- Part of the latch that holds down a tipping cargo bed. A spring pushes on this part to turn the latch shut, and the part also sets the shut position.
- Datum: the axis of the 12 mm latch rod, which turns 30 degrees to open. x forward, z up.
- The part is fixed to a hub on the rod, 20 mm outside and 14 mm long.
- Spring: lies fore and aft, 26 mm below the axis, 20 mm outside and 16.4 mm inside. Its rear end is 5.5 mm ahead of the axis and pushes backward, under 100 N at full swing.
- Stop: the underside of the bed's plastic floor, 33 mm above the axis.
- Abuse: 100 N the wrong way on the rod's 110 mm handle.
- Mud and grit under the bed. 2,000 a year.

Pushing backward below the axis makes anything behind the axis rise. So one flat plate can do both jobs: a seat for the spring below, and a horn behind that comes up against the bed's floor and stops the latch.

It is 5 mm S355, laser cut, welded to its hub and powder coated. The rod hole and the hub's bore are plugged for coating, since powder 0.06 to 0.1 mm thick all round would take 0.12 to 0.2 mm of the rod's 0.2 mm play. A peg 8 mm high and 8 mm long enters the spring and keeps it from slipping off, with room inside the coil as the finger swings. The horn is 14 mm wide and stands about 39 mm behind the axis, with rounded corners so that it doesn't dig into the plastic.

A wrong pull gives 100 N × 110 mm = 11 N·m, or about 280 N on the horn, which the plate hardly feels. Round the 12.2 mm rod hole at least 6.9 mm of steel remain, which leaves 3 mm outside the hub for the weld.

CAD program (CadQuery, mm):

```python
"""Latch finger. Its peg takes the spring, and its horn rests under the tub."""

import cadquery as cq

DECK_Z = 820
TAIL_X = -190
RETURN_SPRING = (1.8, 11, 70, 90)
BED_BOX = (25, 40, 2, 4)
BED_PIVOT = cq.Vector(TAIL_X, 0, DECK_Z + 51)
BED_ENDS = (-480, 240)
BED_FLOOR = 904
LATCH = cq.Vector(150, 0, BED_PIVOT.z)
LATCH_SPRING = cq.Vector(BED_ENDS[1] - BED_BOX[0] / 2 - 2, 185, LATCH.z - 26)

seat = LATCH_SPRING.x - LATCH.x - RETURN_SPRING[2]
low = LATCH_SPRING.z - LATCH.z
top = BED_FLOOR - LATCH.z
peg = [(seat + u, low + v) for u, v in ((0, -12), (0, -4), (8, -4), (8, 4), (0, 4), (0, 13))]

# The rounded corners: x, z, radius
rounded = [(13, -6, 3), (13, 13, 10), (-32, 13, 6), (-32, top, 3), (-46, top, 3), (-46, -4, 8), (-12, low - 12, 8)]

result = (
    cq.Workplane("XZ")
    .polyline([*peg, *[(x, z) for x, z, _ in rounded]])
    .close()
    .moveTo(0, 0)
    .circle(12.2 / 2)
    .extrude(5 / 2, both=True)
)
for x, z, radius in rounded:
    result = result.edges("|Y").edges(cq.selectors.NearestToPointSelector((x, 0, z))).fillet(radius)
```
